Behind a small motor sit an encoder board, its leads and a snap-on cover; this part carries all three, so that a pull on the leads never reaches the soldered motor terminals. Heights are rearward from the housing's rim, which has a 2.5 mm notch at 90°. The motor's end plate lies at -1.3 mm, with an 8.6 mm bearing neck up to 2.6 mm and M2 threads at 8.5 mm radius, 120° and 300°. Terminals 2 mm wide pass at 12 mm radius, 90° and 270°. The 28 mm board occupies 4.7 to 6.3 mm, with 1.6 mm holes at 12.2 mm radius, ±55° and 180°. Six 1.4 mm leads at 2 mm pitch leave at 0°, 3.1 mm high, from a connector ending 13 mm out. The cover is 34 mm across and starts at 2.2 mm; at ±48° and 180° it has 9.3 mm wide recesses, 1.1 mm deep, with barbs 2.5 mm wide that catch an edge at 4.1 mm. Quantity: 50,000 a year.

The cover's catches must flex without cracking, so the part is moulded in unfilled PA6.

- A 1 mm floor has an 8.7 mm hub bore that centres on the bearing neck. A 2.3 mm key enters the notch.
- Two 4.4 mm bosses reach down 1.3 mm to the end plate, so the screws clamp solid plastic there and do not bend the floor.
- Three tabs, 8 mm wide and reaching up to 6.3 mm, stand in the cover's recesses. Their 2.8 mm windows end at 4.1 mm to catch the barbs, and run down through the floor so that a straight core can form them.
- Three pillars hold the board at 4.7 mm. Their 1.4 mm pins pass through it and are headed by heat.
- A comb with 1.2 mm slots pinches the 1.4 mm leads and stands just outside the connector, so it takes the pull.
- Ways of 3 mm clear the terminals.

CAD program (CadQuery, mm):

```python
"""Cap base. z = 0 lies on the can's rim. It is screwed to the rear plate, and carries cap, board and leads, so that the terminals' solder carries none."""

from math import cos, radians, sin, tan
import cadquery as cq

LEAD_IN, EDGE_BREAK, ROOT_RADIUS, DRAFT = 0.3, 0.2, 0.3, 1
SLIP_PLAY = 0.1  # a side, where a moulding or a pressing slips into place
CAN_LENGTH = 30.7
SEAT_Z = 28.4
KEY_WIDTH = 2.5
KEY_ANGLE = 90
PLATE_T = 1
NECK_BORE_R = 3.3
PLATE_BACK = SEAT_Z + PLATE_T
TERMINAL_Y = 12
CAP_R = 17
CAP_Z = 32.9
LATCH_ANGLES = (48, -48, 180)
RECESS_DEPTH = 1.1
LATCH_WIDTH, LATCH_TOP, WINDOW_WIDTH, WINDOW_TOP = 8, 37, 2.8, 34.8
BASE_WALL, TERMINAL_WAY, NECK_PLAY = 1, 3, 0.05
COMB_X, COMB_T, COMB_HEIGHT, COMB_SLOT = 13.3, 1.4, 1.9, 1.2
PILLAR_D, PILLAR_R, PILLAR_ANGLES, PILLAR_PIN = 2.6, 12.2, (55, -55, 180), 1.4
PIN_HEAD_D, PIN_HEAD_T = 2.4, 0.6  # the pillars' pins are heat-staked over the board
SCREW_LENGTH = 4
SCREW_HOLE = 2.4
SCREW_BOSS_D = 4.4
SCREW_R = 8.5
SCREW_ANGLE = 120
BOARD_R = 14
BOARD_Z = 35.4
BOARD_T = 1.6
LEADS = 6
PLUG_PITCH = 2


def polar(radius, angle):
    return radius * cos(radians(angle)), radius * sin(radians(angle))


def ring(outer_r, inner_r, height):
    return cq.Workplane("XY").circle(outer_r).circle(inner_r).extrude(height)


def circles(part, z, *radii):
    """The round edges of these radii at height z."""
    return part.edges().filter(
        lambda edge: edge.geomType() == "CIRCLE"
        and abs(edge.Center().z - z) < 0.001
        and any(abs(edge.radius() - radius) < 0.001 for radius in radii)
    )


def at_screws():
    return cq.Workplane("XY").polarArray(SCREW_R, SCREW_ANGLE, 360, 2)


def drafted(radius, height, draft=DRAFT):
    """A round that narrows upward."""
    return cq.Workplane(obj=cq.Solid.makeCone(radius, radius - height * tan(radians(draft)), height))


def at_latches(width, bottom, top, draft=DRAFT, inner=BOARD_R - 1):
    """A block across the wall at each latch; a positive draft narrows it upward."""
    outer = CAP_R + 1
    block = (
        cq.Workplane("XY", origin=(0, 0, bottom))
        .center((inner + outer) / 2, 0)
        .rect(outer - inner, width)
        .extrude(top - bottom, taper=draft)
    )
    blocks = cq.Workplane("XY")
    for angle in LATCH_ANGLES:
        blocks = blocks.union(block.rotate((0, 0, 0), (0, 0, 1), angle))
    return blocks


def latch_windows():
    return at_latches(WINDOW_WIDTH, 0, WINDOW_TOP - CAN_LENGTH, inner=CAP_R - RECESS_DEPTH - ROOT_RADIUS)


staked = True

seam, top, board_top = CAP_Z - CAN_LENGTH, LATCH_TOP - CAN_LENGTH, BOARD_Z + BOARD_T - CAN_LENGTH
inner_r, neck_r = CAP_R - RECESS_DEPTH + SLIP_PLAY, NECK_BORE_R + PLATE_T + NECK_PLAY

# Three latch tabs, on a rim and a floor
lean = (top - seam) * tan(radians(DRAFT))
base = (
    cq.Workplane("XZ")
    .polyline([
        (inner_r, seam),
        (CAP_R, seam),
        (CAP_R - lean, top),
        (inner_r + LEAD_IN, top),
        (inner_r + lean, top - 2 * LEAD_IN),
    ])
    .close()
    .revolve(360, (0, 0, 0), (0, 1, 0))
    .intersect(at_latches(LATCH_WIDTH, seam, top))
    .union(ring(CAP_R, inner_r, seam))
    .union(ring(CAP_R, neck_r, BASE_WALL))
)

# Hub that centres it on the rear bearing's neck, and pillars for the board
base = base.union(ring(neck_r + BASE_WALL, neck_r, seam))
base = circles(base, 0, neck_r).chamfer(LEAD_IN)
pin_height = board_top - BASE_WALL + (0 if staked else PIN_HEAD_T * (PIN_HEAD_D / PILLAR_PIN) ** 2)
pillar = drafted(PILLAR_D / 2, BOARD_Z - CAN_LENGTH - BASE_WALL).union(
    cq.Workplane("XY").circle(PILLAR_PIN / 2).extrude(pin_height)
)
if staked:
    pillar = pillar.union(
        cq.Workplane("XY", origin=(0, 0, board_top - BASE_WALL)).circle(PIN_HEAD_D / 2).extrude(PIN_HEAD_T)
    )
for angle in PILLAR_ANGLES:
    base = base.union(pillar.translate((*polar(PILLAR_R, angle), BASE_WALL)))
base = circles(base, BASE_WALL, neck_r + BASE_WALL, inner_r, PILLAR_D / 2).fillet(ROOT_RADIUS)
base = base.cut(latch_windows())

# A comb that grips the leads and backs their connector
tooth = PLUG_PITCH - COMB_SLOT
comb = (
    cq.Workplane("XY")
    .center(COMB_X + CAP_R / 2, 0)
    .rect(CAP_R, LEADS * PLUG_PITCH + tooth)
    .extrude(seam)
    .intersect(cq.Workplane("XY").circle(CAP_R).extrude(seam))
)
teeth = (
    cq.Workplane("XY", origin=(COMB_X + COMB_T / 2, 0, seam))
    .rarray(1, PLUG_PITCH, 1, LEADS + 1)
    .rect(COMB_T, tooth)
    .extrude(COMB_HEIGHT)
    .edges("|X and >Z")
    .chamfer(EDGE_BREAK)
)
base = base.union(comb).union(teeth)

# Key for the can's notch, and ways for the terminals
key_height = PLATE_BACK + SLIP_PLAY - CAN_LENGTH
key = ring(CAP_R, inner_r, key_height).intersect(
    cq.Workplane("XY")
    .polarArray(CAP_R, KEY_ANGLE, 360, 1)
    .rect(4 * BASE_WALL, KEY_WIDTH - 2 * SLIP_PLAY)
    .extrude(key_height)
)
base = base.union(key).cut(
    cq.Workplane("XY").polarArray(TERMINAL_Y, 90, 360, 2).circle(TERMINAL_WAY / 2).extrude(BASE_WALL)
)

# Bosses that stand on the rear plate under the screws
base = base.union(at_screws().circle(SCREW_BOSS_D / 2).extrude(PLATE_BACK - CAN_LENGTH))
base = base.cut(at_screws().circle(SCREW_HOLE / 2).extrude(SCREW_LENGTH / 2, both=True))

result = base
```
